- Two wheel arms swing on one fixed 16 mm shaft across a robot's chassis. This piece keeps them apart.
- Measured from the middle of the shaft, the flange faces of the arms' bronze bushes lie at 140.1 mm on either side. The flanges are 26 mm across.
- The arms swing by 5.5 degrees, and must not be clamped.
- Side load: up to 200 N along the shaft when the robot is pushed or turns on the spot.
- Dry indoor use, under a cover.
- Quantity: 10 a year.

Only length matters much here, so the spacer is a piece of aluminium 6061-T6 tube, sawn 1 mm too long, then faced square to length in the lathe and deburred. A saw alone can miss by 0.5 mm, and a tube that much too long would clamp the arms.

It is 280 mm long, with a tolerance of +0/-0.2 mm. The bush flanges stand 280.2 mm apart, which leaves 0.1 mm at each end, or 0.2 mm with the shortest tube, and both arms swing freely.

The tube is 20 mm outside with a 1.5 mm wall. Its 17 mm bore slides over the 16 mm shaft with 0.5 mm all round, so it needs no machining inside. Its end face lies wholly on the 26 mm flanges. The section is 87 mm², and 200 N gives 2.3 MPa.

CAD program (FreeCAD, mm):

```python
"""Pivot spacer."""

import FreeCAD as App
import Part
from FreeCAD import Vector

SWING_X = 162
SWING_BOSS = 20
PIVOT_FLANGE = (26, 1.9)
PIVOT_SPACER = (20, 1.5)

PIVOT_SPACER_HALF = SWING_X - SWING_BOSS - PIVOT_FLANGE[1] - 0.1
outside = PIVOT_SPACER[0]
bore = PIVOT_SPACER[0] - 2 * PIVOT_SPACER[1]
low = -PIVOT_SPACER_HALF
high = PIVOT_SPACER_HALF

part = Part.makeCylinder(outside / 2, high - low, Vector(0, 0, low))
part = part.cut(Part.makeCylinder(bore / 2, high - low, Vector(0, 0, low)))

result = part
Part.show(result)
```
